Design the upright lower piece of the struts that hold the robot's sensor tower above its deck.

It is welded to a level stainless foot plate. Take the plate's top as z = 0 and the post's axis as x = 0, with x pointing outward. The plate is 46 mm wide between x = -14 and x = 13; leave at least 3 mm all round for the weld. On top, the post is welded to a leg of the same section. The leg's axis meets the post's at z = 62 and leans 32 degrees inward from there.

The worst load comes when someone pushes the head until the robot tips. That gives 180 N downward and up to 20 N·m in the plane of the lean. The strut stands in the rain, where people see and touch it. There are four in a robot, so 240 a year.

The post stands in the rain and is welded to a stainless foot, so I make it stainless too: it needs no paint, and 304 welds well. With 3 mm kept for the weld, the plate leaves room for 40 × 20 mm, which is a stock rectangular tube. I set its 40 mm side across the lean.

With a 3 mm wall the section modulus in the plane of the lean is about 1,800 mm³, so 20 N·m gives 11 MPa. Strength isn't the limit; the wall is thick enough to weld without burning through. A solid bar would weigh two and a half times as much for nothing.

The top is mitred at 16 degrees, half of the leg's 32. Cut that way, post and leg show the same outline at the joint and meet edge to edge. The post is 62 mm long on its axis, 65 on the outer face and 59 on the inner.

Two saw cuts make it.

CAD program (CadQuery, mm):

```python
"""Strut post. Heights are the robot's own: the foot plate's top, z = 0 in the brief, is at z = 294 here."""

import math

import cadquery as cq

STRUT_W, STRUT_T, STRUT_WALL, STRUT_LEAN, STRUT_PLATE = 40, 20, 3, 32, 8
FOOT_Z = 286
KNEE_Z = 356
MITRE_ANGLE = math.radians(STRUT_LEAN / 2)
MITRE = cq.Plane(
    origin=(0, 0, KNEE_Z),
    xDir=(0, 1, 0),
    normal=(-math.sin(MITRE_ANGLE), 0, math.cos(MITRE_ANGLE)),
)


def box_tube(w, h, wall, z, length):
    base = cq.Workplane("XY", origin=(0, 0, z))
    outer = base.rect(w, h).extrude(length).edges("|Z").fillet(wall + 0.5)
    bore = (
        cq.Workplane("XY", origin=(0, 0, z))
        .rect(w - 2 * wall, h - 2 * wall)
        .extrude(length)
        .edges("|Z")
        .fillet(0.5)
    )
    return outer.cut(bore)


post = box_tube(STRUT_T, STRUT_W, STRUT_WALL, FOOT_Z + STRUT_PLATE, 100)
post = post.cut(cq.Workplane(MITRE).rect(100, 100).extrude(100))

result = post
```
